- Links an aircraft's truss chord to a landing bow that passes above it. On the ground the truss hangs from the bow.
- Datum: the chord's centreline below the bow; x along the chord, z up.
- Chord: box tube 100 high. Its flat outer side takes four M8 bolts at x = ±74, z = ±25.
- The bow's rubber pad, 108 × 20, rests at z = 135.5.
- A cap above the bow is drawn down by two upright M8 bolts at x = ±70, which reach 13 below that level. In a landing the bow bears up against the cap at z = 165.5.
- Worst landing: 21 kN upward, with 2.4 kN across the chord.
- Weather, and dust from the rotors.
- Quantity: four a year.

The load arrives at x = ±70 and leaves through bolts at ±74, so the plate needs two nearly straight legs. I cut it from 20 mm 6061-T6. That is wide enough for the pad and for M8 threads in the top edge, tapped 16 deep.

Each leg is 36 wide, or 27 beside a bolt hole. The pull gives 10,500 / (27 × 20) = 19 MPa. The sideways load enters under the cap and bends both legs over 140.5 mm, down to the upper bolts: 2,400 × 140.5 / 3,600 = 94 MPa. The chord's face lies 10 mm off the plate's middle, which adds up to 21,000 × 10 / 3,600 = 58. Together that is 171, against a yield of about 240.

Three triangular windows take out metal between the legs and leave sloping struts that brace them. Their corners have a 6 mm radius.

The outline is 180 × 195.5. A laser cuts it flat, the bolt holes are drilled, and the two edge threads need a setting of their own. Tumbling removes the burrs before anodising.

CAD program (CadQuery, mm):

```python
"""Gear saddle. Carries the rear bow over a lower chord; its origin is level with the chord's centre line, on one face of the plate.
It is drawn lying flat: y here is the brief's z, and z runs through the thickness."""

import cadquery as cq

CLEAR = {3: 3.4, 4: 4.5, 5: 5.5, 6: 6.6, 8: 9, 10: 11}  # ISO 273 clearance holes
TAP_DRILL = {3: 2.5, 5: 4.2, 6: 5, 8: 6.8}


def corners(x, y):
    return [(i * x, j * y) for i in (-1, 1) for j in (-1, 1)]


CHORD_Z = 600
TYRE_D = 285
AXLE_Z = TYRE_D / 2
BOW = 22
BOW_RISE = 612
BOW_PAD = 8
CAP_BOLT_X = 70
GEAR_SADDLE, GEAR_SADDLE_WIDTH, GEAR_SADDLE_FOOT = 20, 180, 540
GEAR_SADDLE_TOP = AXLE_Z + BOW_RISE - BOW / 2 - BOW_PAD
GEAR_SADDLE_BOLTS, GEAR_SADDLE_TAPPED, GEAR_SADDLE_DRILLED = corners(74, 25), 16, 21
GEAR_SADDLE_WINDOWS = [[(-32, 105), (0, 5), (32, 105)], [(-54, -38), (-10, -38), (-54, 95)], [(10, -38), (54, -38), (54, 95)]]


def plate(outline, thickness, holes=None, windows=(), corner=4):
    """A flat piece on z = 0 with rounded corners; holes: centres by diameter."""
    flat = cq.Workplane("XY").polyline(outline).close().extrude(thickness)
    for window in windows:
        flat = flat.cut(cq.Workplane("XY").polyline(window).close().extrude(thickness))
    flat = flat.edges("|Z").fillet(corner)
    for d, centres in (holes or {}).items():
        flat = flat.cut(cq.Workplane("XY").pushPoints(centres).circle(d / 2).extrude(thickness))
    return flat


top = GEAR_SADDLE_TOP - CHORD_Z
foot = GEAR_SADDLE_FOOT - CHORD_Z
half = GEAR_SADDLE_WIDTH / 2
outline = [(-half, foot), (half, foot), (half, top), (-half, top)]
blank = plate(outline, GEAR_SADDLE, {CLEAR[8]: GEAR_SADDLE_BOLTS}, GEAR_SADDLE_WINDOWS, corner=6)

cap_bolts = cq.Workplane("ZX", origin=(0, top, GEAR_SADDLE / 2)).pushPoints([(0, way * CAP_BOLT_X) for way in (-1, 1)])
saddle = (
    blank
    .cut(cap_bolts.circle(8 / 2).extrude(-GEAR_SADDLE_TAPPED))
    .cut(
        cq.Workplane("ZX", origin=(0, top, GEAR_SADDLE / 2))
        .pushPoints([(0, way * CAP_BOLT_X) for way in (-1, 1)])
        .circle(TAP_DRILL[8] / 2)
        .extrude(-GEAR_SADDLE_DRILLED)
    )
)

result = saddle
```
